Design the outer wall of an indoor robot, 450 × 550 mm with R50 corners. Datum: robot's middle, front −y, heights from the ground.

- A floor plate, 442 × 542, at 128 to 132, backs it against knocks.
- Castors swivel at (±162, −207) and (±162, 225). Their 100 mm wheels sweep a radius of 80, partly outside the wall.
- A welded shelf, underside at 248, covers the front as far as y 60. Behind that the wall rises to a lid at 296, which it must not carry.
- Corner lights, 18 high, reach 90 along both faces, tops at 248 in front and 296 behind.
- Front: camera window, 85 × 20, at 150.
- Rear: a control niche, 244 wide, from 144 to 290; charging strips, 84 × 12, at 73 and 91.

Hide wheels and well where the castors allow. White. 300 a year.

At this volume a drawn or moulded housing would not repay its tools. I cut one strip of 2 mm DC01 with all its openings, roll the four corners and close it with a single butt weld, ground flush. The seam is in the rear wall at x 125, between the niche's opening and the corner, and outside the rear skirt. So it is straight, flat and uninterrupted.

Under the corners the wall ends at 100 mm, about 3 mm above a rear castor's wheel where it passes beneath. Between the castors, skirts with S-shaped ends reach down to 50: 190 mm wide at front and rear, 250 at the sides, outside the castors' sweep.

The top stops at 295, 1 mm below the lid, so none of the deck's load reaches it. The niche shows through an opening of 230 × 136 mm, whose edges cover the niche's own. The strips show through one of 94 × 36 mm.

CAD program (build123d, mm):

```python
"""Shell."""

from build123d import *

WIDTH, LENGTH, CORNER = 450, 550, 50
SKIN = 2
SKIRT_Z, HEM_Z, SHELF_Z, TOWER_Z = 50, 100, 250, 296
SHELL_TOP = TOWER_Z - 1  # the shell carries no load
END_SKIRT, SIDE_SKIRT = 190, 250
SEAM_X, SEAM_GAP = 125, 0.2  # butt weld in the rear wall, ground flush
STEP_Y = 60
WINDOW_W = 85
WINDOW_H = 20
CAMERA_Z = 150
LENS_H = 18
LENS_LEG = 40
HATCH_W, HATCH_H, HATCH_Z = 230, 136, 216
DOCK_Z = 82
DOCK_WINDOW = (94, 36)


def across(y):
    """The upright plane at y, with x and z as its axes; its normal points to the front."""
    return Plane.XZ.offset(-y)


LENS_PLACES = [
    Location((sx * (WIDTH / 2 - CORNER), sy * (LENGTH / 2 - CORNER), z), (0, 0, turn))
    for sx, sy, z, turn in ((1, -1, SHELF_Z - SKIN, -90), (-1, -1, SHELF_Z - SKIN, 180), (1, 1, TOWER_Z, 0), (-1, 1, TOWER_Z, 90))
]

ogee = (HEM_Z - SKIRT_Z) / 2
with BuildPart() as shell:
    with BuildSketch(Plane.XY.offset(HEM_Z)):
        RectangleRounded(WIDTH, LENGTH, CORNER)
        RectangleRounded(WIDTH - 2 * SKIN, LENGTH - 2 * SKIN, CORNER - SKIN, mode=Mode.SUBTRACT)
    extrude(amount=SHELL_TOP - HEM_Z)
    for turn, reach, skirt in ((0, LENGTH, END_SKIRT), (90, WIDTH, SIDE_SKIRT), (180, LENGTH, END_SKIRT), (270, WIDTH, SIDE_SKIRT)):
        with BuildSketch(Plane.XZ.rotated((0, 0, turn)).offset(reach / 2)):  # a skirt, with S-shaped ends
            with Locations((0, HEM_Z - ogee / 2)):
                Rectangle(skirt + 2 * ogee, ogee)
            with Locations((-skirt / 2 - ogee, HEM_Z - ogee), (skirt / 2 + ogee, HEM_Z - ogee)):
                Circle(ogee, mode=Mode.SUBTRACT)
            with Locations((0, HEM_Z - ogee)):
                SlotOverall(skirt, 2 * ogee)
        extrude(amount=-SKIN)
    with Locations((0, STEP_Y, SHELF_Z - SKIN)):  # the front is lower, under the shelf
        Box(2 * WIDTH, LENGTH, TOWER_Z, align=(Align.CENTER, Align.MAX, Align.MIN), mode=Mode.SUBTRACT)
    with Locations(*LENS_PLACES):
        with Locations((-LENS_LEG, -LENS_LEG, -LENS_H)):
            Box(3 * CORNER, 3 * CORNER, 2 * LENS_H, align=(Align.MIN,) * 3, mode=Mode.SUBTRACT)
    with BuildSketch(across(-LENGTH / 2)):  # camera
        with Locations((0, CAMERA_Z)):
            SlotOverall(WINDOW_W, WINDOW_H)
    extrude(amount=-SKIN, mode=Mode.SUBTRACT)
    with BuildSketch(across(LENGTH / 2)):  # openings for the rear panel and the charging contacts
        with Locations((0, HATCH_Z)):
            RectangleRounded(HATCH_W, HATCH_H, 12)
        with Locations((0, DOCK_Z)):
            RectangleRounded(*DOCK_WINDOW, 8)
        with Locations((SEAM_X, 0)):
            Rectangle(SEAM_GAP, 2 * TOWER_Z)
    extrude(amount=SKIN, mode=Mode.SUBTRACT)

result = shell.part
```
